- Carries a quick-release camera plate and rolls on the front of a tripod head. 20,000 a year.
- Datum: roll axis Y; Z up; X 0 on the axis; Y 0 is 20 mm behind the link's face, and the front looks towards -Y.
- Journal: 27.96 mm, with a front cone of 30° to the axis, 28 to 33 mm, and a 39.5 mm flange 2.5 mm thick. Its front is 21 mm ahead of the link's face; a 0.5 mm washer lies on that face. Room ahead ends at 21.5 mm.
- A drag on the journal must be preset with a key.
- Plate: sole at Z 45, 46 mm wide, 60 mm long; flanks lean in at 60°, 7 mm high. It slides in from behind, until its front end is at Y -33. Its fixed edge is at X 26.
- Lever: turns at X -27, Y 0 on a sleeve 6 mm across and 7 mm long, under an M4 screw, and presses the plate towards X 26. A 4 mm spring, 24 mm long, shuts it by a peg on its underside, 3 mm across, 3.8 mm long and 6.5 mm from the pivot: at X -28.5, Y 6.3 when shut, and swinging 50° towards X 26 as the lever opens.
- Camera 40 N; 4.3 N m at the journal.

A seat, a bearing and a clamp in one piece point to a die casting: A380, powder coated, then bored and drilled, as the coat would more than fill the journal's 0.04 mm of play.

The block round the journal is 20.5 mm thick, which fills the space between washer and journal front. It is bored 28 mm, with the cone and a recess for the flange. Below the bore the block is slit, 3.5 mm at the narrowest, and an M5 screw sunk in its side closes the slit to preset the drag.

The seat spreads to 63 mm wide at the top. Only the edge at X 26 is a fixed dovetail. The seat is open behind, where the plate enters, and on the lever's side, so one slide in the die can form the undercut and draw out that way. The seat leans 0.6° as that slide's draft.

The back is cored 15.5 mm deep, which leaves a 5 mm front wall and a rib up to the seat. Behind the flange's recess that wall is only 2.15 mm thick, and 1.8 mm where the cone comes nearest to the coring. The lever's spring lies in a 4.2 mm hole under the seat.

The model, in CadQuery:

```python
"""Platform."""

from math import cos, radians, sin, sqrt, tan
import cadquery as cq

DRAFT = 1
SLIT_W = 4
JOURNAL_D = 28
ROLL_CONE = 30
ROLL_CONE_D = 33
BLOCK_FRONT, BLOCK_BACK, BLOCK_W, BLOCK_TOP, JAW_W, JAW_END, ROLL_SLIT_X = -41, -20.5, 63, 52, 42, -38.5, -5.5
BLOCK_MID = (BLOCK_FRONT + BLOCK_BACK) / 2
JAW_R = (BLOCK_BACK - BLOCK_FRONT) / 2
ROLL_SCREW_SUNK = 9.7
DIAL_D = 39.5
DIAL_RECESS = 2.85
SEAT_Z, SEAT_FRONT, SEAT_BACK, RAIL_X, DOVETAIL = 45, -33, 28, 26, 60
SEAT_UNDER = [(24, SEAT_Z - 6.5), (-24, SEAT_Z - 7)]  # the seat's underside, lower beneath the lever's spring
LEVER_X = -27
LEVER_PEG_R, LEVER_PEG_D, LEVER_PEG_TURN, PEG_SLOT = 6.5, 3, 103, (5.8, 3.55, 8.3, 4.2)  # slot: end, sides and depth
LEVER_SPRING = dict(outer=4, wire=0.6, active_coils=18, free_length=29, fitted_length=24)


def hole(at, along, d, depth, **more):
    return dict(at=at, along=along, d=d, depth=depth, **more)


SEAT = cq.Location((0, 0, 0), (0, 1, 0), -0.6)  # the seat leans by its draft
PIVOT = SEAT * cq.Location((LEVER_X, 0, SEAT_Z))
LEVER_PEG = (LEVER_PEG_R * cos(radians(LEVER_PEG_TURN)), LEVER_PEG_R * sin(radians(LEVER_PEG_TURN)), 0)
LEVER_SPRING_AT = (LEVER_PEG[0] + LEVER_PEG_D / 2, (PEG_SLOT[1] + PEG_SLOT[2]) / 2, -2.8)
PLATFORM_HOLES = [
    hole((-JAW_W / 2, BLOCK_MID, JAW_END + JAW_R), (1, 0, 0), 5.5, JAW_W / 2 + ROLL_SLIT_X),
    hole((ROLL_SLIT_X, BLOCK_MID, JAW_END + JAW_R), (1, 0, 0), 4.2, 15.5, tap=5, tap_depth=12.5),
    hole(PIVOT.toTuple()[0], (cq.Plane(SEAT).zDir * -1).toTuple(), 3.3, 11, tap=4, tap_depth=9.5),
    hole((PIVOT * cq.Location(LEVER_SPRING_AT) * cq.Location((-4, 0, 0))).toTuple()[0], cq.Plane(SEAT).xDir.toTuple(),
         LEVER_SPRING["outer"] + 0.2, LEVER_SPRING["fitted_length"] + 4),
]


def revolved(points, at, along):
    """Revolves an outline of (radius, height) points about an axis."""
    body = cq.Workplane("XZ").polyline(points).close().revolve(360, (0, 0, 0), (0, 1, 0))
    return cq.Workplane(obj=body.val().moved(cq.Plane(at, None, along).location))


def drill(body, holes):
    """Drilled and tapped holes; threads stand at their major diameter."""
    for h in holes:
        r, depth = h["d"] / 2, h["depth"]
        body = body.cut(revolved([(0, 0), (r, 0), (r, depth), (0, depth + 0.6 * r)], h["at"], h["along"]))
        if "tap" in h:
            r, depth = h["tap"] / 2, h["tap_depth"]
            body = body.cut(revolved([(0, 0), (r, 0), (r, depth), (0, depth)], h["at"], h["along"]))
    return body


def lean(length, angle=DRAFT):
    return length * tan(radians(angle))


def drafted(sketch, plane, length, angle=DRAFT):
    """Extrudes a sketch from a plane with draft; sharp corners stay sharp."""
    solids = []
    for face in sketch.reset().faces().vals():
        near = face.outerWire()
        far = near.offset2D(-lean(abs(length), angle), "intersection")[0].moved(cq.Location((0, 0, length)))
        solids.append(cq.Solid.makeLoft([near, far]).moved(plane.location))
    return cq.Workplane().newObject(solids)


def peg_slot_outline(x, inset):
    """The outline of the slot for the lever's peg at x, drawn in by its draft."""
    _, near, far, depth = PEG_SLOT
    y, z = LEVER_SPRING_AT[1], SEAT_Z + LEVER_SPRING_AT[2]
    r = (far - near) / 2 - inset
    bottom, top = SEAT_Z - depth + inset, SEAT_Z + 1 - inset
    half = sqrt(r**2 - (z - bottom) ** 2)
    return (
        cq.Workplane("YZ", origin=(x, 0, 0))
        .moveTo(near + inset, top)
        .lineTo(near + inset, bottom)
        .lineTo(y - half, bottom)
        .threePointArc((y, z - r), (y + half, bottom))
        .lineTo(far - inset, bottom)
        .lineTo(far - inset, top)
        .close()
        .val()
    )


def plate_seat():
    """The room that the camera plate and the lever take on the platform: open behind and on the lever's side."""
    seat = (
        cq.Workplane("XZ", origin=(0, SEAT_FRONT - 2, 0))
        .polyline([(-BLOCK_W, SEAT_Z), (RAIL_X, SEAT_Z), (RAIL_X - lean(10, 90 - DOVETAIL), SEAT_Z + 10), (-BLOCK_W, SEAT_Z + 10)])
        .close()
        .extrude(SEAT_FRONT - SEAT_BACK - 5)
    )
    left, right = 2 * BLOCK_W, BLOCK_W
    front = (
        cq.Workplane("XY", origin=(0, 0, SEAT_Z - 1))
        .polyline([
            (RAIL_X - left, SEAT_FRONT - lean(left, 0.6)),
            (RAIL_X - left, SEAT_FRONT - 5),
            (RAIL_X + right, SEAT_FRONT - 5),
            (RAIL_X + right, SEAT_FRONT + lean(right, 0.6)),
        ])
        .close()
        .extrude(12)
    )
    # slot for the lever's peg; its near side stops the opened lever
    # the drill for the spring's hole passes here, and starts on the flat end
    end = PEG_SLOT[0]
    slot = cq.Solid.makeLoft([peg_slot_outline(LEVER_X - 4, 0), peg_slot_outline(LEVER_X + end, lean(end + 4))])
    seat = seat.cut(front).union(cq.Workplane(obj=slot))
    return cq.Workplane(obj=seat.val().moved(SEAT))


def platform_casting():
    parting = cq.Plane.named("XZ", (0, BLOCK_MID, 0))
    side = [(JAW_W / 2, JAW_END - 1), (JAW_W / 2, -19), (BLOCK_W / 2, 42), (BLOCK_W / 2, BLOCK_TOP)]
    outline = (
        cq.Sketch()
        .polygon([*side, *[(-x, z) for x, z in side[::-1]], side[0]])
        .vertices(">Y")
        .fillet(4)
        .reset()
        .vertices(cq.selectors.BoxSelector((-BLOCK_W, -20, -1), (BLOCK_W, 43, 1)))
        .fillet(20)
    )
    platform = drafted(outline, parting, JAW_R).union(drafted(outline, parting, -JAW_R))
    platform = platform.faces("<Y").edges("not <Z").fillet(1)

    jaw_end = (
        cq.Workplane("YZ", origin=(0, BLOCK_MID, JAW_END + JAW_R))
        .moveTo(-JAW_R, 0)
        .threePointArc((0, -JAW_R), (JAW_R, 0))
        .lineTo(2 * JAW_R, 0)
        .lineTo(2 * JAW_R, -2 * JAW_R)
        .lineTo(-2 * JAW_R, -2 * JAW_R)
        .lineTo(-2 * JAW_R, 0)
        .close()
        .extrude(JAW_W, both=True)
    )
    platform = platform.cut(jaw_end)

    (right, right_z), (left, left_z) = SEAT_UNDER
    below = [(-BLOCK_W, -BLOCK_W), (BLOCK_W, -BLOCK_W), (BLOCK_W, 29), (right, 29), (right, right_z),
             (left, left_z), (left, 29), (-BLOCK_W, 29), (-BLOCK_W, -BLOCK_W)]
    support = outline.reset().polygon(below, mode="s")
    platform = platform.union(drafted(support, parting, BLOCK_MID - SEAT_BACK))
    platform = platform.cut(plate_seat())

    slit = cq.Sketch().push([(ROLL_SLIT_X, -22.5)]).rect(SLIT_W - 0.5, 45)
    for length in (JAW_R + 1, -JAW_R - 1):
        platform = platform.cut(drafted(slit, parting, length, -3))

    # coring
    back = cq.Plane.named("XZ", (0, BLOCK_BACK, 0))
    depth = 15.5
    side = [(18.3, JAW_END + 4), (18.3, -19), (24, 14)]
    room = cq.Sketch().polygon([*side, *SEAT_UNDER, *[(-x, z) for x, z in side[::-1]], side[0]])
    wall_r = JOURNAL_D / 2 + 2.8
    journal_wall = revolved([(0, 0), (wall_r, 0), (wall_r + lean(depth, 2), depth), (0, depth)], (0, BLOCK_BACK, 0), (0, -1, 0))
    rib = cq.Sketch().rect(3, 2 * SEAT_Z)
    slit_wall = cq.Sketch().push([(ROLL_SLIT_X + 2, -22.5)]).rect(16, 45)
    coring = (
        drafted(room, back, depth, 2)
        .cut(journal_wall)
        .cut(drafted(rib, back, depth, -2))
        .cut(drafted(slit_wall, back, depth, -2))
    )
    platform = platform.cut(coring)

    # pointer for the roll scale
    pointer = (
        cq.Workplane("XZ", origin=(0, BLOCK_FRONT, 0))
        .polyline([(0, 21.5), (1.8, 25), (1.8, 43), (-1.8, 43), (-1.8, 25)])
        .close()
        .extrude(-0.4)
    )
    return platform.cut(pointer)


floor = -BLOCK_FRONT - DIAL_RECESS
bore = revolved(
    [(0, -BLOCK_BACK), (JOURNAL_D / 2, -BLOCK_BACK), (JOURNAL_D / 2, floor - lean((ROLL_CONE_D - JOURNAL_D) / 2, 90 - ROLL_CONE)), (ROLL_CONE_D / 2, floor),
     (DIAL_D / 2 + 0.5, floor), (DIAL_D / 2 + 0.5, -BLOCK_FRONT), (0, -BLOCK_FRONT)],
    (0, 0, 0), (0, -1, 0),
)
screw_head = revolved(
    [(0, 0), (4.5, 0), (4.5, ROLL_SCREW_SUNK), (0, ROLL_SCREW_SUNK)],
    (-JAW_W / 2, BLOCK_MID, JAW_END + JAW_R), (1, 0, 0),
)
platform = platform_casting().cut(bore).cut(screw_head)

result = drill(platform, PLATFORM_HOLES)
```
